- First step of the gearing between a clock's two hands; it turns once in three hours.
- Driven by a cannon pinion: 10 leaves, module 0.4, 20° involute, shift +0.5, 8 mm away. Datum: the front plate's outer face; the leaves reach from 0.2 to 1.4 mm in front of it.
- It shares its axis with a second pinion, which has a 2.42 mm seat, 0.95 mm long, and a 4.24 mm shoulder 1.0 mm from the datum. The two must turn as one.
- The hour wheel begins 1.6 mm from the datum and overlaps this part.
- If the hands are blocked while being set, the teeth may see 10 N.
- Under the dial, dry, no oil on the teeth.
- 20,000 a year.

Three to one on 10 leaves makes 30 teeth, and with module 0.4 the distance comes to 8 mm. The teeth are shifted by -0.5 to match the pinion, which brings the wheel to 12.4 mm over the tips.

Only the thickness is left to choose. Between plate and shoulder there is 1.0 mm; I take 0.8 mm, which leaves 0.2 mm to the plate and 0.6 mm to the hour wheel. The seat stands 0.15 mm through the wheel, so the small end of the pinion rubs on the plate, and the wheel doesn't.

At 10 N the tooth root sees roughly 10 / (0.8 x 0.4 x 0.3) = 104 MPa, which brass C260 takes. It is blanked and hobbed in stacks, and its 2.4 mm bore is pressed on the seat. I leave the disc solid: it moves too slowly for weight to matter.

CAD program (CadQuery, mm):

```python
"""Minute wheel. z = 0 is the face against the pinion's shoulder, 1.0 mm in front of the plate; +z points to the plate."""

from math import acos, cos, degrees, pi, radians, sin, tan
import cadquery as cq


def polar(r, angle):
    return r * cos(radians(angle)), r * sin(radians(angle))


CANNON_PAIR = (0.4, 30, 10)
SHIFT, BACKLASH = 0.5, 0.04
WHEEL_T = 0.8
CENTRE_SEAT = 2.4


def tip_d(pair):
    return pair[0] * (pair[1] + 2 * (1 - SHIFT))


def teeth(pair):
    """Section of a wheel, with a tooth on +x."""
    module, count, shift = pair[0], pair[1], -SHIFT
    pressure = radians(20)
    base, root, tip = module * count / 2 * cos(pressure), module * (count / 2 + shift - 1.25), tip_d(pair) / 2
    thick = (pi / 2 + 2 * shift * tan(pressure) - BACKLASH / module) / count + tan(pressure) - pressure

    def flank(r, side, ahead=0):
        roll = acos(min(base / r, 1))
        return polar(r, ahead + side * degrees(thick - tan(roll) + roll))

    middle = (base + tip) / 2
    section = cq.Workplane("XY").moveTo(*flank(root, -1))
    for k in range(count):
        ahead = 360 * k / count
        section = (
            section.lineTo(*flank(base, -1, ahead))
            .threePointArc(flank(middle, -1, ahead), flank(tip, -1, ahead))
            .threePointArc(polar(tip, ahead), flank(tip, 1, ahead))
            .threePointArc(flank(middle, 1, ahead), flank(base, 1, ahead))
            .lineTo(*flank(root, 1, ahead))
            .threePointArc(polar(root, ahead + 180 / count), flank(root, -1, ahead + 360 / count))
        )
    return section.close()


pair = CANNON_PAIR
bore = CENTRE_SEAT
thickness = WHEEL_T

result = (
    teeth(pair)
    .extrude(thickness)
    .faces(">Z")
    .workplane(origin=(0, 0, 0))
    .hole(bore)
)
```
